Left half of a hollow column that leads table tennis balls (up to 40.6 mm) from a feeder up to a swinging head. Datum: table z = 0, feeder axis x = y = 0, joint plane x = 0, left is −x. The right half closes it and takes 2.9 mm screws.

- Balls enter level at y −115, z 74, and leave toward −y at z 243.
- Head carrier: 10 mm journals on a vertical axis at y −231, bearings at z 209–211.5 and 272.2–274.7. Its weight gives 0.3 N m.
- Foot: stands at z 5 over a steel tab, outer face x −13.5, y −146 to −178, up to z 24.
- Base top: recess floor z 98, reaching x −36.3 and y −91.5; M4 thumb screw at (−30, −102).
- Motor bracket: face x −21; 3.2 mm holes at y −181 ± 10.5 and 2 mm holes at ± 3.5, all z 273.
- Junction board: 46 mm wide, 1.6 mm thick, z 42 to 80, front face y −198.5; stands on an 8 mm spacer, held by an M3 screw through the front wall at x 0, z 74.
- Leads pass through five snap-in strain reliefs: four 3.8 mm (wall 1.5), one 5 mm (wall 2).

20,000 a year.

Half of the passage and of the bearings, the motor's seat and the lead exits lie in this part, so it is a moulding that parts on the joint plane and pulls sideways. ABS is stiff enough for 0.3 N m. Walls are 2.5 mm. Inner ribs are 1.4 mm at their free edge and thicken with their draft to 2 mm at the wall, 80% of its thickness, so sink marks may show outside.

The balls' way is about 44 mm, 3 mm more than the largest ball, with two bends of 47 mm radius at its middle. A rib along the side keeps the balls central. Half holes of 10.3 mm on the joint plane close round the journals.

Nine screws enter from this side. Each has a 6.2 mm bore that stops 4 mm from the joint, so short screws reach the other half. Three of these bosses have 5.8 mm recesses that line the halves up.

Two bosses carry the bracket, and two pegs hold it in place while it is screwed down. At the strain reliefs the wall is thinned to 1.5 or 2 mm on flat seats. A 3 mm tongue, slotted for the thumb screw, lies in the base's recess.

The part in build123d (millimetres):

```python
"""Column left."""

import functools
import math
from build123d import *

DRAFT, RIB_DRAFT = 1, 0.6
WALL, THIN_WALL, RIB = 2.5, 2, 1.4
PILOT = 2.3
CLEAR = 3.2
HEAD_BORE = 6.2
BOSS_D = 6.4
TRACK = 43
PAD = 1
PLATE_T = 4
TAB_HALF = 13.5
TAB_REAR = -146
TAB_FRONT = -178
TAB_PLAY = 0.7
BASE_Z = PAD + PLATE_T
BASE_FRONT = -115
NOSE_TOP = 101
TONGUE_T, TONGUE_HALF, TONGUE_REAR = 3, 36, -92
THUMB_X, THUMB_Y = 30, -102
COLUMN_HALF, LEG_HALF, SOLE_HALF, CROWN_HALF = 31, 26, 17, 24
COLUMN_TOP, CROWN_Z, CHIN_Z, BEAD_Z, FOOT_Z = 311, 274, 209, 155, 42
COLUMN_REAR, COLUMN_FRONT, BROW_Y, CROWN_REAR, SOLE_FRONT, INLET_Y = -151, -209, -240, -174, -194, BASE_FRONT
AXIS_Z, INLET_Z, BEND_R = 243, 74, 47
RISER_Y = COLUMN_REAR - WALL - TRACK / 2
LOW_BEND, TOP_BEND = (RISER_Y + BEND_R, INLET_Z + BEND_R), (RISER_Y - BEND_R, AXIS_Z - BEND_R)
SLOPE_IN, SLOPE_OUT, SLOPE_TURN_Z = 59, 74, 170  # the sloped band between duct and leg, from the centre of the low bend
TRACK_END, WINDOW_HALF, WINDOW_DEPTH, BEAD_H = -219.5, 29.2, 5, 0.7
COLUMN_BOSS_D, COLUMN_SEAT = 9.4, 4
COLUMN_EARS = [(-148.3, 139), (-133.5, 104.8)]
LEG_SCREW = (-202.3, 115)
COLUMN_SCREWS = [(-177.5, 305.5), (-234.5, 297), (-210.5, 207.5), (-156.5, 235), LEG_SCREW, (-186, 33), (-120.5, 30), *COLUMN_EARS]
LEAD_D, CABLE_D = 3.8, 5
LEAD_BUSH, CABLE_BUSH = (LEAD_D, 8, 7.3, 1.5, 11, 4.8, 12), (CABLE_D, 10, 9, THIN_WALL, 13, 5.6, 14)
LEAD_SEATS = [(25, -188, 70), (22.3, -171, 34), (22.3, -154, 34)]  # in the left shell: depth from the seam, y, z
SWEEP_LEAD_SEAT, CABLE_SEAT = (30, -161, 260), (22.3, -136, 34)
JUNCTION_SCREW_Z = 74
BOARD_T = 1.6
JUNCTION_W = 46
STANDOFF_L = 8
SWEEP_Y = -231
JOURNAL_D = 10
ARM_Z = 275.5
SWEEP_MOTOR_AT = (0, -181, 284)
BRACKET_T = 1
BRACKET_BACK = 20
BRACKET_SCREW_Y, BRACKET_SCREW_Z, BRACKET_PEG_Y, BRACKET_PEG_HOLE = 10.5, -11, 3.5, 2
LOW = (Align.CENTER, Align.CENTER, Align.MIN)
CUT = Mode.SUBTRACT


def slope(angle):
    return math.tan(math.radians(angle))


def level(z):
    return Plane.XY.offset(z)


def side(x):
    return Plane.YZ.offset(x)


def front(y):
    """The plane at y that looks at the player."""
    return Plane.XZ.offset(-y)


def rounded(corners):
    """Outline through corners (x, y, radius), anticlockwise."""
    with BuildSketch() as outline:
        Polygon(*[corner[:2] for corner in corners], align=None)
        for x, y, radius in corners:
            if radius:
                fillet(outline.vertices().sort_by_distance((x, y, 0))[0], radius)
    return outline.sketch


def panel(u0, u1, v0, v1, radius=0):
    return rounded([(u0, v0, radius), (u1, v0, radius), (u1, v1, radius), (u0, v1, radius)])


def sector(inner, outer, start, end, centre=(0, 0), radius=0):
    with BuildSketch() as outline:
        with BuildLine():
            rim = CenterArc(centre, outer, start, end - start)
            hub = CenterArc(centre, inner, start, end - start)
            Line(rim @ 0, hub @ 0)
            Line(rim @ 1, hub @ 1)
        make_face()
        if radius:
            fillet(outline.vertices(), radius)
    return outline.sketch


def shrunk(outline, inset):
    with BuildSketch() as smaller:
        add(outline)
        if inset:
            offset(amount=-inset, kind=Kind.INTERSECTION)
    return smaller.sketch


def double_d(d, across):
    """Section of a strain relief and of its hole, the flats toward y."""
    with BuildSketch() as outline:
        Circle(d / 2)
        Rectangle(2 * d, across, mode=Mode.INTERSECT)
    return outline.sketch


def drafted(outline, plane, height, angle=DRAFT, mode=Mode.ADD):
    """Extrudes an outline from a plane with draft: it narrows by angle, or widens if that is negative."""
    pull = Plane(plane.origin, z_dir=plane.z_dir * height)
    solids = []
    for face in outline.faces():
        solid = Solid.extrude(plane.location * face, plane.z_dir * height)
        walls = [f for f in solid.faces() if abs(f.normal_at().dot(pull.z_dir)) < 0.5]
        solids.append(solid.draft(walls, pull, angle) if angle else solid)
    return Compound(solids) if mode == Mode.PRIVATE else add(solids, mode=mode)


def bosses(places, plane, d, height, angle=RIB_DRAFT, mode=Mode.ADD):
    """Round bosses from a plane, d across there, with draft."""
    end = d / 2 - abs(height) * slope(angle)
    with Locations(*[plane.location * Location((u, v, 0), (0 if height > 0 else 180, 0, 0)) for u, v in places]):
        Cone(d / 2, end, abs(height), align=LOW, mode=mode) if angle else Cylinder(d / 2, abs(height), align=LOW, mode=mode)


def holes(places, plane, d, depth, angle=0):
    bosses(places, plane, d, depth, angle, CUT)


def pilots(places, plane, depth, d=PILOT):
    """Cored holes for tapping screws."""
    holes(places, plane, d, depth, RIB_DRAFT)


FOOT_ANGLE = math.degrees(math.atan2(LEG_HALF - SOLE_HALF, FOOT_Z - BASE_Z))
CROWN_ANGLE = math.degrees(math.atan2(COLUMN_HALF - CROWN_HALF, COLUMN_TOP - CROWN_Z))
JUNCTION_Y = COLUMN_FRONT + WALL + STANDOFF_L
BRACKET_X = SWEEP_MOTOR_AT[0] - BRACKET_BACK - BRACKET_T
BRACKET_SCREWS, BRACKET_PEGS = ([(SWEEP_MOTOR_AT[1] + sign * y, SWEEP_MOTOR_AT[2] + BRACKET_SCREW_Z) for sign in (-1, 1)] for y in (BRACKET_SCREW_Y, BRACKET_PEG_Y))


def leg_relief(inset):
    """What is taken off the side in front of and under the ball duct."""
    low, rise, y = LEG_HALF - inset, COLUMN_HALF - LEG_HALF, LOW_BEND[0]
    wide, narrow = (rounded([(low, end, 0), (low + 2 * rise, end, 0), (low + 2 * rise, y - 2 * SLOPE_IN + SLOPE_OUT, 0), (low, y - SLOPE_OUT, 0)])
                    for end in (y - 160, TOP_BEND[0] + 1))
    with BuildPart() as relief:
        with BuildSketch(level(LOW_BEND[1])):
            add(wide)
        revolve(axis=Axis((0, *LOW_BEND), (1, 0, 0)), revolution_arc=90)
        extrude(relief.faces().sort_by(Axis.Y)[-1], amount=30)
        drafted(narrow, level(LOW_BEND[1]), SLOPE_TURN_Z - LOW_BEND[1], 0)
        with BuildSketch(level(SLOPE_TURN_Z)):
            add(narrow)
        revolve(axis=Axis((0, TOP_BEND[0], SLOPE_TURN_Z), (1, 0, 0)), revolution_arc=100)
    return relief.part


@functools.cache
def column_body(inset):
    """The solid right half of the column, its skin moved in by inset."""
    outline = rounded([(SOLE_FRONT, BASE_Z, 4), (INLET_Y, BASE_Z, 4), (INLET_Y, NOSE_TOP, 0), (COLUMN_REAR, NOSE_TOP, 23), (COLUMN_REAR, CROWN_Z - 4, 4),
                       (CROWN_REAR, COLUMN_TOP, 4), (BROW_Y, COLUMN_TOP, 4), (BROW_Y, CHIN_Z, 3.2), (COLUMN_FRONT, CHIN_Z, 18), (COLUMN_FRONT, FOOT_Z - 2, 4)])
    with BuildPart() as body:
        drafted(shrunk(outline, inset), Plane.YZ, COLUMN_HALF - inset)
        add(leg_relief(inset), mode=CUT)
        with BuildSketch(Plane.XZ):  # crown and foot taper
            add(rounded([(COLUMN_HALF - inset, CROWN_Z - 10, 0), (40, CROWN_Z - 10, 0), (40, CROWN_Z + 50, 0),
                         (COLUMN_HALF - inset - 50 * slope(CROWN_ANGLE), CROWN_Z + 50, 0), (COLUMN_HALF - inset, CROWN_Z, 8 - inset)]))
            Polygon((LEG_HALF - inset, FOOT_Z), (LEG_HALF - inset - FOOT_Z * slope(FOOT_ANGLE), 0), (40, 0), (40, FOOT_Z), align=None)
        extrude(amount=300, mode=CUT)
        if not inset:
            walls = {e for f in body.faces() if abs(f.normal_at().X) < 0.1 for e in f.edges()}
            rim = [e for f in body.faces() if f.normal_at().X > 0.3 for e in f.edges() if e in walls]
            fillet(rim, 2)
    return body.part


def track_strip(near, far):
    """A strip along the ball's path, from near to far off its middle; positive is outward in the low bend."""
    with BuildSketch() as strip:
        add(panel(LOW_BEND[0], INLET_Y, INLET_Z - far, INLET_Z - near))
        add(sector(BEND_R + near, BEND_R + far, 180, 270, LOW_BEND))
        add(panel(RISER_Y - far, RISER_Y - near, LOW_BEND[1], TOP_BEND[1]))
        add(sector(BEND_R - far, BEND_R - near, 0, 90, TOP_BEND))
        add(panel(BROW_Y, TRACK_END, CHIN_Z, COLUMN_TOP), mode=CUT)
    return strip.sketch


def column_openings():
    """Inlet, window for the yoke and slot in the sole: outline and half width."""
    return [(panel(INLET_Y - 4, INLET_Y + 1, INLET_Z - TRACK / 2 - 0.3, NOSE_TOP - TONGUE_T), TRACK / 2 + 0.5),
            (panel(BROW_Y - 1, BROW_Y + WINDOW_DEPTH, AXIS_Z - WINDOW_HALF, AXIS_Z + WINDOW_HALF), COLUMN_HALF + 1),
            (panel(TAB_FRONT - TAB_PLAY, TAB_REAR + TAB_PLAY, BASE_Z - 1, BASE_Z + 4), TAB_HALF + TAB_PLAY)]


@functools.cache
def column_half():
    """What both shells share, as the right one."""
    edge, inner = TRACK / 2 + 0.3, COLUMN_HALF - WALL
    with BuildPart() as room:
        add(column_body(WALL))
        # walls of the ball track, and the rail along its side
        drafted(track_strip(edge, edge + RIB), Plane.YZ, COLUMN_HALF, -RIB_DRAFT, CUT)
        with BuildSketch(mode=Mode.PRIVATE) as roof:
            add(sector(BEND_R + edge, BEND_R + edge + RIB, 0, 88, TOP_BEND))
            for start, end in ((0, 20), (28.5, 33)):  # ties to the rear wall and to its screw boss
                add(sector(BEND_R + edge, BEND_R + edge + 6, start, end, TOP_BEND))
        drafted(roof.sketch, Plane.YZ, COLUMN_HALF, -RIB_DRAFT, CUT)
        drafted(track_strip(-RIB / 2, RIB / 2), side(TRACK / 2 + 0.5), 10, -DRAFT, CUT)
        # ledge for the yoke's upper journal
        drafted(panel(BROW_Y, SWEEP_Y + 9, AXIS_Z + WINDOW_HALF, AXIS_Z + WINDOW_HALF + WALL), Plane.YZ, COLUMN_HALF, -RIB_DRAFT, CUT)
        # slot for the junction board
        for y in (JUNCTION_Y - 0.2 - RIB, JUNCTION_Y + BOARD_T + 0.2):
            drafted(panel(y, y + RIB, JUNCTION_SCREW_Z - 9, JUNCTION_SCREW_Z + 5), side(JUNCTION_W / 2 - 2.5), 8, -DRAFT, CUT)
        # screw bosses; the one in the leg is tied to the wall and to the track
        drafted(panel(COLUMN_FRONT, RISER_Y - edge - 0.5, LEG_SCREW[1] - 3, LEG_SCREW[1] + 3), Plane.YZ, COLUMN_HALF, -RIB_DRAFT, CUT)
        holes(COLUMN_SCREWS[:-2], Plane.YZ, COLUMN_BOSS_D, COLUMN_HALF, -RIB_DRAFT)
    with BuildPart() as bead:
        drafted(panel(BROW_Y, INLET_Y, BEAD_Z - 2.5, BEAD_Z + 2.5), Plane.YZ, COLUMN_HALF + 2)
        drafted(rounded([(0, COLUMN_FRONT - BEAD_H, 0), (LEG_HALF + BEAD_H, COLUMN_FRONT - BEAD_H + 0.4, 2.5), (LEG_HALF + BEAD_H, LOW_BEND[0] - SLOPE_OUT, 0),
                         (COLUMN_HALF + BEAD_H, LOW_BEND[0] - SLOPE_IN, 0), (COLUMN_HALF + BEAD_H, COLUMN_REAR + BEAD_H - 0.5, 2.5), (0, COLUMN_REAR + BEAD_H, 0)]),
                level(BEAD_Z - 3), 6, 0, Mode.INTERSECT)
    with BuildPart() as half:
        add(column_body(0))
        add(bead.part)
        bosses(COLUMN_EARS, Plane.YZ, COLUMN_BOSS_D + 1.2, inner - 0.5)
        add(room.part, mode=CUT)
        for outline, width in column_openings():
            drafted(outline, Plane.YZ, width, RIB_DRAFT, CUT)
        # tongue that the thumb screw clamps on the base, with a flat seat
        drafted(panel(INLET_Y - 1.5, TONGUE_REAR, NOSE_TOP - TONGUE_T, NOSE_TOP), Plane.YZ, TONGUE_HALF, RIB_DRAFT)
        drafted(panel(THUMB_Y - 5, THUMB_Y + 5, NOSE_TOP - TONGUE_T, NOSE_TOP), Plane.YZ, TONGUE_HALF, 0)
        with BuildSketch(level(NOSE_TOP)):
            with Locations((THUMB_X + 5, THUMB_Y)):
                SlotCenterToCenter(10, 4.5)
        extrude(amount=-TONGUE_T, mode=CUT)
        # half holes on the seam
        holes([(0, SWEEP_Y)], level(CHIN_Z - 2), JOURNAL_D + 0.3, ARM_Z - CHIN_Z + 2)
        holes([(0, JUNCTION_SCREW_Z)], front(COLUMN_FRONT - 1), 3.4, -WALL - 2)
    return half.part


DOWEL_SCREWS = [COLUMN_SCREWS[k] for k in (1, 3, 5)]  # these bosses nest, and line the shells up
BUSH_SEATS = [*[(seat, LEAD_BUSH) for seat in (SWEEP_LEAD_SEAT, *LEAD_SEATS)], (CABLE_SEAT, CABLE_BUSH)]

with BuildPart() as shell:
    add(column_half())
    for (x, *place), (cord, hole, flats, wall, head, *lengths) in BUSH_SEATS:  # flat seats, as thin as the strain reliefs ask
        if place[1] < FOOT_Z:
            with BuildPart():
                bosses([place], side(x - wall), head + 3.6, 6, -DRAFT)
                add(column_body(WALL / 2), mode=Mode.INTERSECT)
            holes([place], side(x - wall), hole + 2, -2, -DRAFT)
        holes([place], side(x), head + 0.5, 6, -DRAFT)
        drafted(Location(place) * double_d(hole, flats), side(x), -wall, 0, CUT)
    mirror(about=Plane.YZ, mode=Mode.REPLACE)
    holes(DOWEL_SCREWS, Plane.YZ, 5.8, -1.5, 10)
    holes(COLUMN_SCREWS, Plane.YZ, CLEAR, -COLUMN_SEAT)
    holes(COLUMN_SCREWS, side(-COLUMN_SEAT), HEAD_BORE, -COLUMN_HALF, -RIB_DRAFT)
    bosses(BRACKET_SCREWS, side(BRACKET_X), BOSS_D, -8.5, -DRAFT)
    pilots(BRACKET_SCREWS, side(BRACKET_X), -8)
    bosses(BRACKET_PEGS, side(BRACKET_X), 2.8, -8.5, -DRAFT)  # pegs that place the bracket while it is screwed down
    bosses(BRACKET_PEGS, side(BRACKET_X), BRACKET_PEG_HOLE - 0.1, 2.5, 3)

result = shell.part
```
